The owner of a pneumatic gripper wants a place for a stock number that can be read while the gripper hangs on its robot.
- It goes on the flat side of one finger, in anodised aluminium. The flat is 13 mm wide and 38.5 mm high, with edges broken by 0.2 mm and corners rounded to 0.5 mm.
- The finger moves 60 times a minute, and jaws and work pass close by, so nothing may stand out by more than 0.3 mm.
- Hands, card dust and traces of grease rub over it.
- It must take print or a marker, and stay on from -10 to 60 °C.
- One per gripper, 5,000 a year.

A stock number differs on every unit, so I use a blank sticker that the owner fills in, not a mark cut into the metal. Self-adhesive polyester film withstands grease and rubbing better than paper, and at 0.1 mm it stays well inside the 0.3 mm allowed.

The label is 8 mm wide and 27 mm high, upright like the finger. Centred across the 13 mm flat, it leaves 2.5 mm on either side, so its edge never reaches the broken edges, where it would start to lift. Corners of 1.5 mm radius give a passing hand or carton less to catch.

The outline is cut from the sheet on a steel-rule die, a cheap tool for a plain shape like this.

The part in build123d (millimetres):

```python
"""Finger label."""

from build123d import *

LABEL_T = 0.1
TAG_W = 8
TAG_H = 27
TAG_R = 1.5
width = TAG_W
height = TAG_H
corner = TAG_R

with BuildPart() as label:
    with BuildSketch():
        RectangleRounded(width, height, corner)
    extrude(amount=LABEL_T)

result = label.part
```
